- Job: turn the rubber track round at the tail of a small robot, and hold it in line.
- Axle: fixed, 3 mm steel. From the track's centre plane, the chassis lug is 13.5 mm inboard; a fixed 4.6 mm end cap starts 2.9 mm outboard.
- Track: 16 mm wide, 2.4 mm thick over its treads, with two inner rows of 1.4 mm high guide lugs, 4.4 mm apart.
- The driving wheel, on an axis at the same height, has a 30.1 mm tread. The upper run should be level.
- A deck lies 20 mm above the axle; the track must not rub on it.
- Load: 15 N from both runs together when the track is held at full motor torque.
- 2,000 a year, for dry indoor use.

A level upper run asks for the driving wheel's tread diameter, 30.1 mm. With the track on it, the wheel reaches 17.45 mm above the axle and leaves 2.5 mm under the deck.

The track pulls in its centre plane, so I put a single 1.4 mm web there. The load then runs straight into the hub, and the rim, 10 mm wide and 1.1 mm thick, isn't tipped. A 3.6 mm ridge, 1.55 mm high, guides the track between its lugs. Three 3.2 mm holes pierce the web.

ABS, moulded and parted at the ridge, makes rim, web and bearing in one piece. The 3.2 mm bore is 16 mm long, but the track pulls 2.75 mm from its outer end, and the draft widens it both ways from there. So I count on only 2 × 2.75 = 5.5 mm of it once it has bedded in: 15 / (3 × 5.5) = 0.9 MPa, far below the 40 MPa or so at which ABS yields. Its sleeve ends 0.2 mm from the chassis lug, and a recess takes the end cap with 0.15 mm to spare, so the wheel stays in line without washers.

The part in build123d (millimetres):

```python
"""Idler. The origin is on the axle's line in the track's centre plane, and +Z points outboard.

TRACK_X, SLEEVE_X and CAP_X are measured from the robot's middle.
"""

from build123d import *

TRACK_X = 43.5
WHEEL_W, RIDGE_W, RIM_T, WEB_T = 10, 3.6, 1.1, 1.4
BIG_TREAD_D, BIG_RIM_D = 30.1, 27
SLEEVE_D, SLEEVE_X, HUB_D, HUB_OUT = 5.6, 30.2, 7.2, 5.6
AXLE_BORE = 3.2
CAP_D = 4.6
CAP_X = 46.4
LEAD_IN = 0.3


def section(*points):
    """Half section (radius, height) of a round piece; a third number rounds that corner."""
    with BuildSketch(Plane.XZ) as sketch:
        Polygon(*[point[:2] for point in points], align=None)
        for x, y, radius in [point for point in points if len(point) == 3]:
            fillet(sketch.vertices().sort_by_distance((x, y))[0], radius)
    return sketch.sketch


SLEEVE_END = SLEEVE_X - TRACK_X
RIM_DRAFT, ROOT_R = 0.15, 0.5


def tread(tread_d, rim_d):
    """Outside of a wheel, from the top of its ridge to the rim's edge."""
    r, ridge = rim_d / 2, tread_d / 2
    return [(ridge, 0), (ridge - 0.02, RIDGE_W / 2 - 0.2, 0.6), (r, RIDGE_W / 2), (r - RIM_DRAFT, WHEEL_W / 2, 0.4)]


def mirrored(points):
    """The same corners below z = 0, in the opposite order."""
    return [(x, -z, *radius) for x, z, *radius in points[::-1] if z]


def disc_wheel_section(middle):
    """Ridge, rim and central web, round the corners of a hub."""
    inside = BIG_RIM_D / 2 - RIM_T - RIM_DRAFT
    half = [*tread(BIG_TREAD_D, BIG_RIM_D), (inside, WHEEL_W / 2), (inside - RIM_DRAFT, WEB_T / 2, ROOT_R)]
    return section(*half, *middle, *mirrored(half))


def plain_hub(web):
    """Bearing for the 3 mm axle with a recess for the cap, from the outer face of a web at that height round to its inner face."""
    bore, recess, floor = AXLE_BORE / 2, CAP_D / 2 + 0.2, CAP_X - TRACK_X - 0.15
    return [(HUB_D / 2 + 0.1, web + WEB_T / 2, ROOT_R), (HUB_D / 2, HUB_OUT, 0.3), (recess + 0.03, HUB_OUT), (recess, floor), (bore + 0.03, floor), (bore, 0),
            (bore + 0.12, SLEEVE_END + LEAD_IN), (bore + 0.12 + LEAD_IN, SLEEVE_END), (SLEEVE_D / 2 - 0.05, SLEEVE_END), (SLEEVE_D / 2 + 0.1, web - WEB_T / 2, ROOT_R)]


with BuildPart() as wheel:
    revolve(disc_wheel_section(plain_hub(0)), Axis.Z)
    with PolarLocations(8, 3, 70):
        Cylinder(1.6, WEB_T, mode=Mode.SUBTRACT)

result = wheel.part
```
